- Holds down a bed of loose pellets, 2.5 mm across and 4 long, while gas passes through it.
- Works inside a tube of 38 mm bore, round a central rod of 14 mm.
- A coil spring, 16 mm inside and 20 outside, stands on it round the rod and presses with 26 to 58 N.
- Follows the bed up to 3 mm either way without jamming.
- Up to 480 C, in very pure helium or argon at up to 1 L/min. Before that, 600 C under vacuum in a furnace, with bed and spring in place, to activate the pellets. The gas arrives through a 1.8 mm bore, and the screen should add no noticeable resistance.
- Needed: 500 a year.

A flat perforated ring does all of this, laser-cut from 1 mm 316L sheet and electropolished. It stands the heat and keeps the gas clean.

It is 37.2 mm across with a 14.3 mm bore: 0.4 mm of play at the tube and 0.15 mm at the rod. Both let it slide, and neither lets a pellet through.

The 78 holes are 1.5 mm, well under the pellets' 2.5. Together they open 138 mm², over fifty times the area of the supply bore.

They lie in three rings, and the innermost begins 9.85 mm from the centre. The spring stands between 8 and 10 mm, so it rests almost wholly on plain metal. The webs between holes are 1.3 mm or more.

The model, in build123d:

```python
"""Screen."""

from build123d import *

INNER_D = 40
INNER_WALL = 1
BED_D = INNER_D - 2 * INNER_WALL
SCREEN_T, SCREEN_HOLE, SCREEN_PLAY, SCREEN_BORE = 1, 1.5, 0.4, 14.3
SCREEN_RINGS = ((10.6, 20), (13.4, 26), (16.2, 32))  # radius, holes

with BuildPart() as screen:
    with BuildSketch():
        Circle(BED_D / 2 - SCREEN_PLAY)
        Circle(SCREEN_BORE / 2, mode=Mode.SUBTRACT)
        for radius, count in SCREEN_RINGS:
            with PolarLocations(radius, count):
                Circle(SCREEN_HOLE / 2, mode=Mode.SUBTRACT)
    extrude(amount=SCREEN_T)

result = screen.part
```
